At the back of a cast-iron machine bed there is an opening, 421 mm wide and 306 mm high with 15 mm corner radii, through which the main motor is fitted and later serviced. It needs a closure; 120 a year. The wall is flat and 25 mm thick, and may be drilled and tapped. From the opening's edges there is flat wall for 37 mm below, 52 mm on the nearer side and 73 mm above. The closure carries no load beyond knocks and a leaning hand. It has to keep out splashed oil and chips, and a fitter should be able to take it off with one key and hold it without cutting himself. It must not rust.

With no load to carry and no room needed behind it, a flat sheet does the job. I use DC01, 1.9 mm thick, laser cut and powder coated. Folded edges would stiffen it, but they would add a bending step and stand off the wall.

At 465 x 350 mm it laps the opening by 22 mm on every side. That is enough to shed splashes and to put a screw into solid iron, and it stays inside the 37 mm of flat wall below.

Four M6 screws sit 12 mm in from the edges, one at each corner, all with the same socket key. The 25 mm wall gives them plenty of thread.

The corners have a 4 mm radius, and the cut edges are broken by 0.3 mm before coating. That protects the fitter's hands, and the powder covers a blunt edge better than a sharp one.

The model, in FreeCAD:

```python
"""Motor hatch."""

import FreeCAD as App
import Part
from FreeCAD import Vector

SHEET = 1.9
BURR = 0.3
COVER_R = 4
HATCHES = {"Motor hatch": ((40, 505), (145, 495))}
SCREWS = {6: 6.6}      # the clearance hole of each screw size


def inset(span, by):
    return span[0] + by, span[1] - by


def both(half):
    return -half, half


def corners(u, v, by):
    return [(a, b) for a in inset(u, by) for b in inset(v, by)]


x, z = HATCHES["Motor hatch"]
halves = both((x[1] - x[0]) / 2), both((z[1] - z[0]) / 2)
(x0, x1), (y0, y1) = halves

part = Part.makeBox(x1 - x0, y1 - y0, SHEET, Vector(x0, y0, 0))
part = part.makeFillet(COVER_R, [e for e in part.Edges if abs(e.CenterOfMass.z - SHEET / 2) < 0.01])

# Breaks the cut edges on both sides of the sheet
part = part.makeChamfer(BURR, [e for e in part.Edges if abs(e.CenterOfMass.z - SHEET / 2) > 0.01])

screws = [Part.makeCylinder(SCREWS[6] / 2, SHEET + 2, Vector(a, b, -1)) for a, b in corners(*halves, 12)]
result = part.cut(screws)
Part.show(result)
```
